If a robot's first axis overruns, a dog under its turret, circling at 174 mm radius, must strike a fixed stop in the base. Heights count from the base's underside. The stop's seat is an upright face 164 mm behind the axis, 112 mm wide and from 82 to 108 mm high, with two M12 threads at 94 mm, 40 mm either side of the middle. From there the stop rises through a slot 22 mm by 52 mm across in the roof. Its tip carries a rubber collar from 146 to 161 mm, with cheeks 8 mm thick whose outer faces must stand 30 mm apart. The turret passes at 163 mm. The drive can push with 7.0 kN from either side without harm; a full-speed overrun of 280 J may spoil the stop but must not break it off. Yearly: 600.

Two 8 mm cheeks inside 30 mm leave a tip 14 mm wide. Below it the finger widens in a small step, on which the collar rests, and tapers out to 24 mm at the root, since bending grows downwards.

The push acts at about 154 mm height, 48 mm above the root. With 20 mm of thickness the root sees 7,000 x 48 / (20 x 24² / 6) = 175 MPa, half of S355's yield. A full-speed overrun goes past yield. This steel then bends and absorbs the energy, and the finger is replaced.

The foot is 108 mm wide, so the screws can stand 80 mm apart. The push then loads each with about 6.3 kN across its axis. The outline is flat, so it is laser-cut from 20 mm plate and drilled. A 4 mm radius eases the corner between finger and foot.

The part in build123d (millimetres):

```python
"""Stop block."""

import math
from dataclasses import dataclass, replace
from build123d import *

PITCH = {3: 0.5, 4: 0.7, 5: 0.8, 6: 1, 8: 1.25, 10: 1.5, 12: 1.75, 16: 2, 20: 1.5}  # M20 is the fine thread of a plug
TAP_DRILL = {3: 2.5, 4: 3.3, 5: 4.2, 6: 5, 8: 6.8, 10: 8.5, 12: 10.2, 16: 14, 20: 18.5}
CLEARANCE = {3: 3.4, 4: 4.5, 5: 5.5, 6: 6.6, 8: 9, 10: 11, 12: 13.5, 16: 18}
COUNTERBORE = {3: 6.5, 4: 8, 5: 10, 6: 11, 8: 15, 10: 18, 12: 20}
WAYS = {"X": Vector(1, 0, 0), "Y": Vector(0, 1, 0), "Z": Vector(0, 0, 1)}


def point(axis, level, at=(0, 0)):
    """The point at `level` along an axis; `at` gives the two other coordinates, in the order x, y, z."""
    place = list(at)
    place.insert("XYZ".index(axis[-1]), level)
    return Vector(*place)


def way(axis):
    return WAYS[axis[-1]] * (-1 if axis[0] == "-" else 1)


def facing(axis, level, at=(0, 0)):
    """A place whose z looks along the axis."""
    return Plane(point(axis, level, at), x_dir=point(axis, 0, (1, 0)), z_dir=way(axis)).location


def across(axis, level):
    """The sketch plane square to an axis, with the two other coordinates as its own."""
    return {"X": Plane.YZ.offset(level), "Y": Plane.XZ.offset(-level), "Z": Plane.XY.offset(level)}[axis[-1]]


def grid(us, vs):
    return tuple((u, v) for u in us for v in vs)


def outline(corners, inset=0.0):
    """A face through corners (u, v, radius), counter-clockwise, drawn in by `inset` all round."""
    spots, turns = [Vector(c[0], c[1]) for c in corners], []
    for k, corner in enumerate(corners):
        a, b = (spots[k] - spots[k - 1]).normalized(), (spots[(k + 1) % len(spots)] - spots[k]).normalized()
        angle = math.atan2(a.cross(b).Z, a.dot(b))
        inward = (Vector(-a.Y, a.X) + Vector(-b.Y, b.X)).normalized()
        tip = spots[k] + inward * (inset / math.cos(angle / 2))
        radius = max(corner[2] - math.copysign(1, angle) * inset, 0.5) if len(corner) > 2 and corner[2] else 0
        leg, rise = radius * abs(math.tan(angle / 2)), math.copysign(radius / math.cos(angle / 2) - radius, angle)
        turns.append((tip - a * leg, tip + inward * rise, tip + b * leg))
    edges = []
    for k, (start, middle, end) in enumerate(turns):
        if (end - start).length > 1e-6:
            edges.append(Edge.make_three_point_arc(start, middle, end))
        if (turns[(k + 1) % len(turns)][0] - end).length > 1e-6:
            edges.append(Edge.make_line(end, turns[(k + 1) % len(turns)][0]))
    return Face(Wire(edges))


def prism(corners, axis, start, end, draft=0.0, edge=0.0, inset=0.0, mode=Mode.ADD):
    """Extrudes an outline along an axis. It narrows from start to end by `draft`, and `edge` rounds the far rim."""
    if not draft and not edge:
        return extrude(across(axis, start) * outline(corners, inset), end - start, dir=WAYS[axis], mode=mode)
    far = across(axis, end) * outline(corners, inset + abs(end - start) * math.tan(math.radians(draft)))
    solid = Solid.make_loft([(across(axis, start) * outline(corners, inset)).outer_wire(), far.outer_wire()], ruled=True)
    if edge:
        solid = solid.fillet(edge, solid.edges().filter_by_position(Axis((0, 0, 0), WAYS[axis]), end - 0.01, end + 0.01))
    return add(solid, mode=mode)


@dataclass(frozen=True)
class Holes:
    """A pattern of holes whose mouths lie at `level` and look along `axis`."""

    axis: str
    level: float
    points: tuple
    size: float  # the screw's thread; of plain and reamed holes, the diameter
    depth: float
    kind: str = "clear"  # clear, tapped (blind), nut (tapped through), plain or reamed
    sunk: float = 0  # depth of a counterbore
    runout: float = 2.5  # pitches that a blind tapped hole is drilled past its thread

    @property
    def d(self):
        return CLEARANCE[self.size] if self.kind == "clear" else self.size

    @property
    def drilled(self):
        return self.depth + self.runout * PITCH[self.size] if self.kind == "tapped" else self.depth

    def places(self, below=None):
        """Where the screws' heads bear, or so far below the mouths."""
        drop = self.sunk if below is None else below
        return [facing(self.axis, self.level, at) * Pos(0, 0, -drop) for at in self.points]

    def threads(self):
        return [dict(male=False, d=self.size, pitch=PITCH[self.size], **{"from": tuple(a.position), "to": tuple(b.position)})
                for a, b in zip(self.places(0), self.places(self.depth))]


def drill(*patterns):
    for holes in patterns:
        profile = [(holes.d / 2, 0), (holes.d / 2, -holes.depth)]
        if holes.sunk:
            head = COUNTERBORE[holes.size] / 2
            profile[:1] = [(head, 0), (head, -holes.sunk), (holes.d / 2, -holes.sunk)]
        if holes.kind == "tapped":
            core = TAP_DRILL[holes.size] / 2
            profile += [(core, -holes.depth), (core, -holes.drilled), (0, -holes.drilled - 0.6 * core)]
        else:
            profile.append((0, -holes.depth - 0.3 * holes.d * (holes.kind == "reamed")))
        tool = Solid.revolve(Plane.XZ * outline([(0, 0), *profile]), 360, Axis.Z)
        with Locations(*holes.places(0)):
            add(tool, mode=Mode.SUBTRACT)


DECK_T = 18
DECK_UNDER = 84
DECK_FLOOR = DECK_UNDER + 1 + DECK_T
STOP_R, STOP_T, STOP_TIP, STOP_ROOT, STOP_FOOT = 174, 20, 14, 24, 108
STOP_FOOT_Z = 82
STOP_ROOT_Z = 108
PAD_Z = 146
PAD_H = 15
STOP_SEAT_X = STOP_T / 2 - STOP_R
STOP_HALF = [(STOP_FOOT / 2, STOP_FOOT_Z, 4), (STOP_FOOT / 2, STOP_ROOT_Z - 2, 4), (STOP_ROOT / 2, STOP_ROOT_Z - 2, 4), (STOP_TIP / 2 + 2, PAD_Z),
             (STOP_TIP / 2, PAD_Z), (STOP_TIP / 2, PAD_Z + PAD_H, 1)]
STOP_BLOCK = [*STOP_HALF, *((-y, *rest) for y, *rest in STOP_HALF[::-1])]
STOP_TAPS = Holes("-X", STOP_SEAT_X, grid((-40, 40), (DECK_FLOOR - DECK_T / 2,)), 12, 23, "tapped")
STOP_HOLES = replace(STOP_TAPS, level=STOP_SEAT_X - STOP_T, depth=STOP_T, kind="clear")

with BuildPart() as block:
    prism(STOP_BLOCK, "X", STOP_SEAT_X, STOP_SEAT_X - STOP_T)
    drill(STOP_HOLES)

result = block.part
```
